I need the piece that holds a conveyor frame's two side plates together at each end. Their inner faces are 844 mm apart, and at the ends they are 228 mm deep, measured down from the frame's top, with their lower corners rounded to 20 mm. Pallets pass over that top.

At the discharge end two belts turn back. Their outside is a circle of 100 mm radius about an axis 115 mm in from the frame's end and 100 mm below its top. A roller track butts against the frame, so nothing may stand out past the end. A 425 kg pallet running against a side guide, whose rollers have their middle 19 mm above the top, can push the plates apart with about 1.25 kN (friction 0.3). The frame is steel, and the place is wet and gritty. Both ends should take the same piece: 24 a year.

Stiffness in two directions and room beside the belts decide this, not strength. A 60 × 30 × 6 mm angle in S235, sawn to 844 mm and welded between the plates, does both. At 504 mm² of section, 1.25 kN pulls it with only 2.5 MPa. But the guide pushes 203 mm above the angle's centroid, and those 254 N m bend it too. Reckoned about its skew principal axes, that makes about 70 MPa in all, under a third of the 235 MPa at which S235 yields.

The 60 mm leg stands upright, flush with the frame's end, from 162 to 222 mm below the top. Its lowest 14 mm overhang the plates' rounded corners by up to 6 mm, so there it is welded on its inner face only, and the sharp corners that stand out are ground round with the welds. The 30 mm leg points inward at its upper edge. That leg's tip is then 85 mm along and 62 mm down from the belts' axis, 105 mm in a straight line, so the belts pass with 5 mm to spare.  A saw cut at each end is all the work, so there is no reason to fold one from sheet.

The part in OpenSCAD (millimetres):

```openscad
// End tie. The origin is the angle's outer corner at mid-length, 162 mm below the frame's top; x points into the frame, y down and z across it.

$fn = 96;

WEB_Y = 422;
END_TIE = [30, 60, 6];


module angle(w, h, t) {
    polygon([[0, 0], [w, 0], [w, t], [t, t], [t, h], [0, h]]);
}


linear_extrude(height = 2 * WEB_Y, center = true)
    angle(END_TIE[0], END_TIE[1], END_TIE[2]);
```
